Two speed levers share one axis on the front of a lathe. The rear one has a short handle, and this part joins that handle to its tube.

Measure from the axis and from the face of the housing's boss.

- The tube is 31.95 mm across and stands 27 mm out of the boss. It has a round seat, 10.2 across, 13 mm out; the seat's floor is 12 mm from the axis.
- The front lever's hub begins 28 mm out and turns separately.
- The handle has an M10 stem 21 mm long, then a shoulder and an 11.9 mm shank. The stem's end should stand on the seat's floor. The handle's tip is then 104 mm from the axis.

An operator may pull 200 N at the tip. Hands, oil and coolant reach the part every day. We need 120 a year.

The handle can do two jobs: its stem screws through the hub and ends in the tube's seat, which locks hub and tube together without another screw.

With the stem's end 12 mm from the axis, its shoulder lies at 33. The M10 thread runs from the 32 mm bore out to 32.5, 16.5 mm in all. From there to the rim, at 42, a 12 mm socket takes the shank. The socket's floor thus lies 0.5 mm deeper than the shoulder, so the stem's end lands first and locks the hub. With the floor at 33 too, the shoulder could land on it before the stem's end presses on the seat, and the hub would keep the stem's 0.2 mm of play there. At the rim the pull bends the handle with 200 N x 62 mm = 12.4 N m. The shank bears that at 75 MPa; an M10 thread carried out to the rim, 8.16 at its root, would see about 230.

The hub is 84 across and 27.8 thick, which leaves 0.2 to the front lever's hub.

It is a plain round piece, so it is turned from C45, then drilled and tapped from the side. Chamfers of 2 mm suit the hand, and blackening gives some protection from rust.

The part in build123d (millimetres):

```python
"""Coarse hub."""

from math import dist
from build123d import *

HANDLE_ROOT = 12
HANDLE_SEAT = 13
ADD = Mode.ADD
CUT = Mode.SUBTRACT


def outline(points):
    if sum(a[0] * b[1] - a[1] * b[0] for a, b in zip(points, [*points[1:], points[0]])) < 0:
        points = points[::-1]
    with BuildSketch(mode=Mode.PRIVATE) as sketch:
        Polygon(*[p[:2] for p in points], align=None)
        for radius in sorted({p[2] for p in points if len(p) > 2 and p[2]}):
            fillet([v for v in sketch.vertices() if any(p[2:] == (radius,) and dist(p[:2], (v.X, v.Y)) < 1e-4 for p in points)], radius)
    return sketch.sketch


def turned(profile, mode=ADD, at=Location()):
    """A profile of (radius, z), revolved about Z."""
    revolve(at * (Plane.XZ * outline(profile)), Axis.Z.located(at), mode=mode)


def stepped(start, *steps, bore=0, edge=0.5, mode=ADD, at=Location()):
    """A round piece along Z; each step is (diameter, z of its end), and both ends are chamfered."""
    points, z = [], start
    for d, end in steps:
        points += [(d / 2, z), (d / 2, end)]
        z = end
    if edge:
        first, last = points[0][0], points[-1][0]
        points = [(first - edge, start), (first, start + edge), *points[1:-1], (last, z - edge), (last - edge, z)]
    turned([(bore / 2, start), *points, (bore / 2, z)], mode, at)


def radial(angle, z=0, aside=0):
    """A place whose Z points outward from the Z axis."""
    return Rot(0, 0, angle) * Pos(0, aside, z) * Rot(0, 90, 0)


def cross_hole(d, r0, r1, z, angle=0, aside=0):
    stepped(r0, (d, r1), edge=0, mode=CUT, at=radial(angle, z, aside))


with BuildPart() as p:
    stepped(0, (84, 27.8), bore=32, edge=2)
    cross_hole(10, 0, 42, 13)
    cross_hole(HANDLE_ROOT, 20 + HANDLE_SEAT - 0.5, 43, 13)  # the handle's shoulder stands clear, so its stem presses on the tube's seat

result = p.part
```
